In a heavy electric actuator a turning screw, Tr 20 x 4, drives this nut, which pushes and pulls the rod. Datum: the shoulder that faces the rod; z runs rearward.

- Load: 10,000 N working, 12,000 N peak, both ways, with 27 N m of twist.
- Rod: a tube with an M27 x 1.5 internal thread, ending at z -8 and engaged 14 mm. A 5 mm lock ring on the same thread jams it after setting.
- Two sliding shoes take the twist. Their backs lie 30 mm apart, each is 16 mm long, centred on z 11, with a peg 11.8 mm in diameter and 2.5 mm long.
- End switches beside the nut: plunger tips 16.4 mm from the axis, bodies 18.6 mm. They trip at 0.8 mm and allow 2.1 mm. At the stroke's front end one plunger stands at z 2.8, at its rear end the other at z 19.2.
- Greased, 1 minute in 10. Yearly need: 4,000.

Sliding under 10,000 N against a steel screw calls for phosphor bronze. The nut is turned from bar, and the shoe seats are milled.

The trapezoidal thread runs through body and stub, 44 mm in all. After the countersinks 9.8 turns bear, so the pressure is 10,000 / (9.8 x π x 18 x 2) = 9 MPa. A nut of only the 22 mm body would see more than twice that.

The M27 stub is 22 mm long: 14 for the tube, 5 for the lock ring and 3 free for setting. Its thinnest section is the thread relief, 151 mm². Even the whole 12,000 N there is 80 MPa.

The body is 36 mm round and doubles as the switch cam. Its land presses a plunger 1.6 of 2.1 mm, and 4 mm ramps at both ends lead it on. The shoe seats are pockets 16.2 mm long, so the shoes are also held endways; 12 mm holes take their pegs.

The part in build123d (millimetres):

```python
"""Drive nut. Its round body is the cam for the end switches; the flats carry the shoes."""

from math import radians, tan
from build123d import *

FLANK = 15  # ISO 2904 trapezoidal threads
POSE = 140
TUBE_L = 197
TUBE_THREAD = 27
TUBE_PITCH = 1.5
SEAM_Z = -8 - POSE  # the tube's front end, from the actuator's front face; like NUT_Z and SCREW_Z it only sets where the thread starts
NUT_D, NUT_L, NUT_STUB, NUT_FLATS, SHOE_L, CAM_RAMP, CAM_RISE = 36, 22, 22, 30, 16, 4, 2.4
LOCK_RING_L = 5
LOCK_RING_GAP = 3
NUT_Z = SEAM_Z + TUBE_L + LOCK_RING_L + LOCK_RING_GAP
PEG_D = 12
PEG_L = 2.5
SCREW_D = 20
LEAD = 4
SCREW_Z = 23
UP = (Align.CENTER, Align.CENTER, Align.MIN)


def half_section(*points):
    """The half section of a round piece, from (radius, z) corners."""
    with BuildSketch(Plane.XZ) as section:
        Polygon(*points, align=None)
    return section.sketch


def bore(d, depth, chamfer=0, point=False):
    """A hole down from z = 0, with a lead-in at its mouth and, if blind and drilled, the drill's point."""
    r = d / 2
    mouth = [(r + chamfer, 0), (r, -chamfer)] if chamfer else [(r, 0)]
    with BuildPart() as hole:
        revolve(half_section((0, 0), *mouth, (r, -depth), (0, -depth - point * r * tan(radians(20)))), Axis.Z)
    return hole.part


def groove_width(d, lead, r, inside):
    """The width at radius r of a trapezoidal thread's groove, with its share of the flank play."""
    above = r - (d - lead / 2) / 2
    return lead / 2 + (0.15 if inside else 0.05) + 2 * tan(radians(FLANK)) * (-above if inside else above)


def groove_root(d, lead, inside):
    return d / 2 + 0.25 if inside else (d - lead) / 2 - 0.25


def thread_groove(d, lead, inside=False):
    """One turn of a right-hand trapezoidal groove, which starts on +X at z = 0."""
    root, mouth = groove_root(d, lead, inside), (d - lead) / 2 - 0.3 if inside else d / 2 + 0.3
    a, b = (groove_width(d, lead, r, inside) / 2 for r in (root, mouth))
    with BuildPart() as groove:
        with BuildLine() as path:
            Helix(lead, lead, d / 2)
        sweep(half_section((root, -a), (mouth, -b), (mouth, b), (root, a)), path=path.line, is_frenet=True)
    return groove.part


def stub(thread, pitch, z, length, way):
    """The outline of a threaded stub from its shoulder at z, with relief and lead-in."""
    r, neck = thread / 2, thread / 2 - 0.75 * pitch
    return [(neck, z), (neck, z + way * 1.5 * pitch), (r, z + way * 1.5 * pitch), (r, z + way * (length - 0.75 * pitch)), (neck, z + way * length)]


def threaded(blank, d, lead, z0, z1, phase=0, inside=False):
    """Blank with a trapezoidal groove cut from z0 to z1; the groove crosses +X at z = phase."""
    first, last = int((z0 - phase) // lead) - 1, int((z1 - phase) // lead) + 1
    with BuildPart() as part:
        add(blank)
        with Locations(*[(0, 0, phase + k * lead) for k in range(first, last + 1)]):
            add(thread_groove(d, lead, inside), mode=Mode.SUBTRACT)
    return part.part


NUT_PHASE = (SCREW_Z + LEAD / 2 - NUT_Z) % LEAD
NUT_OUTSIDE = [*reversed(stub(TUBE_THREAD, TUBE_PITCH, 0, NUT_STUB, -1)), (NUT_D / 2 - CAM_RISE, 0), (NUT_D / 2, CAM_RAMP), (NUT_D / 2, NUT_L - CAM_RAMP), (NUT_D / 2 - CAM_RISE, NUT_L)]


def nut_bore(d, lead, z0, z1):
    """The core of a trapezoidal nut, from z1 to z0, countersunk past the thread's root at both ends."""
    core, mouth = (d - lead) / 2, groove_root(d, lead, True) + 0.15
    return [(mouth, z1), (core, z1 - mouth + core), (core, z0 + mouth - core), (mouth, z0)]


with BuildPart() as blank:
    revolve(half_section(*NUT_OUTSIDE, *nut_bore(SCREW_D, LEAD, -NUT_STUB, NUT_L)), Axis.Z)
    for s in (-1, 1):
        with Locations(Location((0, s * NUT_FLATS / 2, NUT_L / 2), (-s * 90, 0, 0))):
            Box(NUT_D, SHOE_L + 0.2, NUT_D, align=UP, mode=Mode.SUBTRACT)
            add(bore(PEG_D, PEG_L + 0.5), mode=Mode.SUBTRACT)

result = threaded(blank.part, SCREW_D, LEAD, -NUT_STUB, NUT_L, NUT_PHASE, inside=True)
```
